- Carries one motor of a small quadcopter; 4,000 a year, at low cost.
- Datum: frame centre, x outwards along the arm.
- Motor axis at (77, 0) mm: 14.5 mm body, four M2 cap screws (3.8 mm heads) on a 9 mm circle at 45° to x, 4 mm shaft clip. Thrust 2.5 N along z, factor 3.
- Two plates clamp it with M2 screws at (21.57, 0) and (12.75, 12.75), 500 N each. At most 3.4 mm fits between them. Screw points enter from the upper face.
- Identical arms stand at 90°, 180° and 270° about the centre. Neighbours must stop each other swinging if the clamp slips.
- Keep two 12 x 28 mm bands open, crossing centrally at ±45° to x.
- Edge-on, the ground must meet the arm before the motor. Reach: at most 100 mm.
- Motor leads are taped along it.
- Non-conducting, at most 2.8 g, used outdoors.

Thrust is small, so mass, insulation and cost choose the material. Phenolic laminate 3 mm thick gives about 2.5 g; glass-epoxy would give 3.3 g. The outline is routed from sheet, with the fibres along the arm.

The root forks. Its long prong takes the second screw and ends in the next arm's rebate with 0.2 mm play, so a slipping arm meets the heel one way and the rebate's side the other.

The beam is 7.0 mm wide at the end of the fork radius and tapers outwards with the moment. There, 2.5 N × 46.4 mm over 10.1 mm³ gives 11 MPa, against about 100 MPa.

Lobes of 2.3 mm radius keep a 3.8 mm flat under each motor screw after chamfering. The tip reaches 91.8 mm and leads the motor body by 3.6 mm with two arms down. Chamfers of 0.4 mm on both faces spare the leads, and lead-ins on the upper face guide the clamp screws. A tip load near 16.5 N breaks the arm.

The model, in build123d:

```python
"""Arm."""

from math import cos, radians, sqrt, tan
from build123d import *

DIAGONAL = 154
ARMS = 4
ARM_ANGLE = 45
ARM_T = 3
MOTOR_X = DIAGONAL / 2
CORNER_SQUARE = 30.5
BOARD_SQUARE = 25.5  # the 25.5 x 25.5 M2 pattern of all-in-one flight controllers, set as a diamond
CORNER_R = CORNER_SQUARE / sqrt(2)
POST_R = BOARD_SQUARE / sqrt(2)
SCREW_HOLE_D = 2.2  # ISO 273 fine for M2, for clamp and motor screws alike
LEAD_IN = 0.3
LEAD_IN_ANGLE = 90
RIM = 20.9  # frame centre to the outer side of the square ring that the four arms' roots make
WELL = 14.4  # frame centre to its inner side
SEAM_X = 19.2  # frame centre to the face that the next arm's long prong lies against, less its play
HEEL_W = 8  # the heel behind the corner screw stops that prong if a knock makes the clamp slip
KEY_PLAY = 0.2  # taken off the prong; two routed faces may each stand 0.1 proud
KEY_R = 1.3  # on the prong's nose and in its rebate, a little over the cutter's radius
CROTCH_R = 5
ROOT_EDGE_R = 0.6
FORK_R = 12
BEAM_ROOT_W = 7.7  # at the corner screw
BEAM_END_W = 3.6  # at the motor axis
MOTOR_PCD = 9  # 4 x M2 on a 9 mm circle, the base of 11xx to 14xx motors
SHAFT_HOLE_D = 4.6  # clears the motor's shaft end and clip
LOBE_R = 2.3
PAD_BLEND_R = 3
TIP_REACH = 14.8  # beyond the motor axis
TIP_R = 1.4
TIP_ANGLE = 12  # each flank
ARM_CHAMFER = 0.4
SIDE_ANGLES = [k * 360 / ARMS for k in range(ARMS)]
ARM_ANGLES = [ARM_ANGLE + angle for angle in SIDE_ANGLES]


def turned(point, angle):
    """A point of the XY plane, turned about the frame's centre."""
    spot = Vector(point).rotate(Axis.Z, angle)
    return spot.X, spot.Y


def rounded_polygon(corners):
    """A face through (point, radius) corners, counter-clockwise; a radius of 0 stays sharp."""
    with BuildSketch() as sketch:
        Polygon(*[point for point, _ in corners], align=None)
        for point, radius in corners:
            if radius:
                fillet(sketch.vertices().sort_by_distance(point)[0], radius)
    return sketch.sketch


ARM_CLAMP_HOLES = [(CORNER_R, 0), turned((POST_R, 0), ARM_ANGLE)]
MOTOR_HOLES = [(MOTOR_X + x, y) for x, y in (turned((MOTOR_PCD / 2, 0), angle) for angle in ARM_ANGLES)]


def arm_root():
    """The fork: a long prong on +y that takes the second clamp screw, and a rebate on -y for the long prong of the next arm."""
    rim, well, heel = RIM * sqrt(2), WELL * sqrt(2), HEEL_W / 2
    nose_x, nose_y = heel + KEY_PLAY, SEAM_X - KEY_PLAY
    return rounded_polygon([
        ((rim, 0), 0),
        ((rim - nose_y, nose_y), ROOT_EDGE_R),
        ((nose_x, nose_y), KEY_R),
        ((nose_x, well - nose_x), ROOT_EDGE_R),
        ((well - heel, heel), CROTCH_R),
        ((well - heel, -heel), ROOT_EDGE_R),
        ((SEAM_X, -heel), KEY_R),
        ((SEAM_X, SEAM_X - rim), ROOT_EDGE_R),
    ])


def motor_pad():
    """A lobe round each motor screw, with a waist between the lobes of each side."""
    half = MOTOR_PCD / 2 / sqrt(2)
    waist_y = half + sqrt((LOBE_R + PAD_BLEND_R) ** 2 - half**2)
    waists = [(MOTOR_X, waist_y), (MOTOR_X, -waist_y)]
    with BuildSketch() as sketch:
        Polygon(MOTOR_HOLES[0], waists[0], *MOTOR_HOLES[1:3], waists[1], MOTOR_HOLES[3], align=None)
        with Locations(*waists):
            Circle(PAD_BLEND_R, mode=Mode.SUBTRACT)
        with Locations(*MOTOR_HOLES):
            Circle(LOBE_R)
    return sketch.sketch


def guard_tip():
    """A round-nosed wedge that meets the ground before the motor's bell does."""
    slope = tan(radians(TIP_ANGLE))
    base = (TIP_REACH - TIP_R) * slope + TIP_R / cos(radians(TIP_ANGLE))
    return rounded_polygon([((MOTOR_X, -base), 0), ((MOTOR_X + base / slope, 0), TIP_R), ((MOTOR_X, base), 0)])


def arm_outline():
    """The arm lies along +x, the way its fibres run, with the frame's centre as its origin."""
    root, pad, tip = arm_root(), motor_pad(), guard_tip()
    with BuildSketch() as sketch:
        add(root)
        Polygon((CORNER_R, -BEAM_ROOT_W / 2), (MOTOR_X, -BEAM_END_W / 2),
                (MOTOR_X, BEAM_END_W / 2), (CORNER_R, BEAM_ROOT_W / 2), align=None)
        add(pad)
        add(tip)
        for side in (1, -1):
            fork = (RIM * sqrt(2) - BEAM_ROOT_W / 2, side * BEAM_ROOT_W / 2)
            fillet(sketch.vertices().sort_by_distance(fork)[0], FORK_R)
            for end in (1, -1):
                neck = (MOTOR_X + end * (MOTOR_PCD / 2 + LOBE_R), side * BEAM_END_W / 2)
                fillet(sketch.vertices().sort_by_distance(neck)[0], PAD_BLEND_R)
    return sketch.sketch


outline = arm_outline()
with BuildPart() as arm:
    extrude(outline, amount=ARM_T)
    levels = arm.edges().group_by(Axis.Z)
    chamfer(levels[0] + levels[-1], ARM_CHAMFER)
    with Locations((0, 0, ARM_T)), Locations(*ARM_CLAMP_HOLES):
        CounterSinkHole(SCREW_HOLE_D / 2, SCREW_HOLE_D / 2 + LEAD_IN, counter_sink_angle=LEAD_IN_ANGLE)
    with Locations(*MOTOR_HOLES):
        Hole(SCREW_HOLE_D / 2)
    with Locations((MOTOR_X, 0)):
        Hole(SHAFT_HOLE_D / 2)

result = arm.part
```
